A small lever swings on a steel pin through an aluminium frame, and this part is the bearing at each face of the frame. The frame is 12.2 mm thick there, with a 3 mm bore right through. The pin's journal is 1.97 mm in diameter. Taking each frame face as datum, the lever's hub runs 0.6 mm in front of the front face, and a 4 mm shim runs against the rear bearing 0.6 mm behind the rear face; both need a thrust surface. The lever swings 5° and back 10,000 times an hour. The load is about 3 N, acting 1.7 mm in front of the frame's front face, with knocks estimated at 13 N. Grease is renewed only at service, in dry factory air. We need 2,000 a year, two per station.

A 5° swing never builds up an oil film, so the material has to live on a smear of grease: phosphor bronze against the steel pin.

I turn it with a 3 mm long press seat and a flange 3.8 mm across and 0.6 mm thick, which sets the lever's and the shim's distance from the frame. The bore is reamed to 2 mm in the same chucking as the seat, so the two are concentric; the pin then has 0.03 mm of play in the loose bush. Pressing it in squeezes the 0.5 mm wall and closes the bore by half to all of the seat's 0.02 mm oversize, so 0.01 to 0.02 mm of play is left in the frame, and the pin still turns freely. The load hangs in front of the frame, so the front bush takes about 1.3 times as much: 3 x 1.3 / (2 x 3.6) = 0.5 MPa, or 2.3 MPa in the 13 N knock.

The seat is 0.02 mm over the frame's bore and has a 0.2 mm chamfer to start it straight. A countersink at the flange guides the pin into the front bush.

The model, in build123d:

```python
"""Pivot bush."""

from build123d import *

LEAD_IN = 0.2
PRESS = 0.02
ARM_BACK = 0.6
PIN_D = 2
BUSH_D, BUSH_L, BUSH_FLANGE_D = 3, 3, 3.8
UP = (Align.CENTER, Align.CENTER, Align.MIN)
DOWN = (Align.CENTER, Align.CENTER, Align.MAX)

with BuildPart() as bush:
    Cylinder(BUSH_FLANGE_D / 2, ARM_BACK, align=UP)
    Cylinder((BUSH_D + PRESS) / 2, BUSH_L, align=DOWN)
    chamfer(bush.edges().group_by(Axis.Z)[0], LEAD_IN)
    with Locations((0, 0, ARM_BACK)):
        CounterSinkHole(PIN_D / 2, PIN_D / 2 + LEAD_IN, counter_sink_angle=90)

result = bush.part
```
